- Carries the three last planets of a spindle gearbox and drives the torque-measuring shaft ahead. Datum: rear face of the rear output bearing, forward positive.
- Planets: 9.2 mm over the teeth, 14.2 mm wide, at -23.5 to -9.3 mm, 7.8 mm off the axis, each on a 3 x 26 mm hardened dowel.
- Their sun, 8 mm over the teeth, comes in from the rear as far as -9.3 mm.
- A washer's front face lies at -31.1 mm.
- Up to -1 mm the carrier turns in a 23.3 mm bore; the planets run in the ring gear's teeth, cut into this bore.
- Two 6900 bearings (10 x 22 x 6 mm) at 0 and 12.1 mm, with a 6.1 mm spacer between their inner rings.
- The measuring shaft has an 8.2 mm square hole from 21 to 32 mm.
- 13.3 Nm peak at 1,000 rpm, in grease.
- 1,000 a year.

At 13.3 Nm each planet pushes its dowel with 13.3 / 3 / 0.0078 = 570 N. Dowels held at one end would tilt under planets this wide, so the carrier is a closed cage that holds them at both ends.

It is turned from 42CrMo4, 22.6 mm over the cage. Three milled windows, 14.6 x 12.6 mm, let the planets in from the side and open into the 8.6 mm bore for the sun. The posts between them are about 4 mm deep. The dowels go in from the rear, down to the floors of 2.98 mm holes; 2 mm vents run on through.

A 12.4 mm shoulder locates the bearings on a ground 10.004 mm seat, and a 9.6 mm groove takes their retaining ring. The front is milled to an 8 mm square, 10.5 mm long, which slips into its hole with 0.2 mm of play. Torsion there is about 125 MPa, so heat-treated alloy steel does without a hardened case.

The model, in build123d:

```python
"""Output carrier. z = 0 is its rear face, 30.9 mm behind the brief's datum; z points forward."""

import math
from build123d import *

def start(steps, index):
    """Where that step begins."""
    return sum(step[1] for step in steps[:index])


def length(steps):
    return start(steps, len(steps))


EDGE = 0.3  # lead-in chamfer
BEARINGS = {"688": (8, 16, 5, 10.6), "6900": (10, 22, 6, 13.8), "6802": (15, 24, 5, 17.9)}  # bore, outside, width, inner ring
K5 = 0.004
PIN_PRESS = 0.02
MODULE = 0.4
SUN_TEETH = 18
PLANET_TEETH = 21
PLANETS = 3
PLANET_ANGLES = [360 * n / PLANETS for n in range(PLANETS)]
ORBIT = MODULE * (SUN_TEETH + PLANET_TEETH) / 2
SPACER = [(12.4, 6.1)]
PIN_D = 3
SECOND_PIN_LEN = 26
PIN_HOLE_D, PIN_VENT_D, SECOND_PIN_SUNK = PIN_D - PIN_PRESS, 2, 0.3  # R7; the pins are pressed down to the floors of their holes
OUTPUT_CARRIER = [(22.6, 27.4), (12.4, 3.5), (10 + K5, 2 * BEARINGS["6900"][2] + length(SPACER)), (9.6, 1.1), (10, 11.8)]
OUTPUT_CARRIER_BORE = [(8.6, 22.4), (0, 39.5)]
WINDOW_AT, WINDOW_LEN, WINDOW_W, WINDOW_FLOOR, WINDOW_CORNER = 7.2, 14.6, 12.6, 2, 1.6
COUPLING_AF, COUPLING_LEN = 8, 10.5  # square between gearbox and transducer


def envelope(steps, inside=False):
    """The steps with their grooves filled."""
    ds, far, near = [step[0] for step in steps], (min if inside else max), (max if inside else min)
    return [(near(far(ds[:i + 1]), far(ds[i:])), *step[1:]) for i, step in enumerate(steps)]


def corners(steps, inside=False, edge=EDGE):
    """Radius and z along a stepped face without its grooves, chamfered where a corner stands out."""
    rows, way, points = envelope(steps, inside), (-1 if inside else 1), []
    for i, (d, size, *pitch) in enumerate(rows):
        for z, other, along in ((start(rows, i), i - 1, 1), (start(rows, i + 1), i + 1, -1)):
            rise = way * (d - rows[other][0]) / 2 if 0 <= other < len(rows) else math.inf
            c = min(0.6 if pitch and not inside else edge, rise) if d and rise > 0.1 else 0
            pair = [(d / 2 - way * c, z), (d / 2, z + along * c)][::along]
            points += [p for p in dict.fromkeys(pair) if rise and (not points or math.dist(p, points[-1]) > 1e-6)]
    return points


def grooves(steps, inside=False):
    """Start, width, floor diameter and rim diameter of each groove."""
    return [(start(steps, i), step[1], step[0], rim[0]) for i, (step, rim) in enumerate(zip(steps, envelope(steps, inside))) if step[0] != rim[0]]


def half_section(steps, inside=False, edge=EDGE):
    """What lies between the axis and a stepped face, to be revolved."""
    points = [p for p in corners(steps, inside, edge) if p[0]]
    with BuildSketch(Plane.XZ) as section:
        Polygon((0, points[0][1]), *points, (0, points[-1][1]), align=None)
        for z, width, floor, rim in grooves(steps, inside):
            with Locations((0 if inside else floor / 2, z)):
                Rectangle(floor / 2 if inside else rim, width, align=Align.MIN, mode=Mode.ADD if inside else Mode.SUBTRACT)
    return section.sketch


def bore_section(steps, edge=EDGE):
    return half_section(steps, True, edge)


def polar(radius, degrees):
    return radius * math.cos(math.radians(degrees)), radius * math.sin(math.radians(degrees))


def flats(count, across, z=0):
    """What lies outside a square or hexagon with a flat toward +x."""
    with BuildSketch(Plane.XY.offset(z)) as waste:
        Circle(across)
        RegularPolygon(across / 2, count, major_radius=False, rotation=180 / count, mode=Mode.SUBTRACT)
    return waste.sketch


def radial(radius, z, degrees=0):
    """A plane square to a radius: its z points outward and its x along the axis."""
    return Plane(origin=(*polar(radius, degrees), z), x_dir=(0, 0, 1), z_dir=(*polar(1, degrees), 0))


DOWN = Plane(origin=(0, 0, 0), x_dir=(1, 0, 0), z_dir=(0, 0, -1))  # a rear face; mirrors y

with BuildPart() as carrier:
    revolve(half_section(OUTPUT_CARRIER))
    revolve(bore_section(OUTPUT_CARRIER_BORE), mode=Mode.SUBTRACT)
    with BuildSketch(*[radial(WINDOW_FLOOR, WINDOW_AT + WINDOW_LEN / 2, a) for a in PLANET_ANGLES]):
        RectangleRounded(WINDOW_LEN, WINDOW_W, WINDOW_CORNER)
    extrude(amount=OUTPUT_CARRIER[0][0] / 2, mode=Mode.SUBTRACT)
    with Locations(DOWN), PolarLocations(ORBIT, PLANETS):
        CounterSinkHole(PIN_HOLE_D / 2, PIN_HOLE_D / 2 + EDGE, SECOND_PIN_SUNK + SECOND_PIN_LEN, 90)
        Hole(PIN_VENT_D / 2, start(OUTPUT_CARRIER, 1))
    extrude(flats(4, COUPLING_AF, length(OUTPUT_CARRIER) - COUPLING_LEN), COUPLING_LEN, mode=Mode.SUBTRACT)

result = carrier.part
```
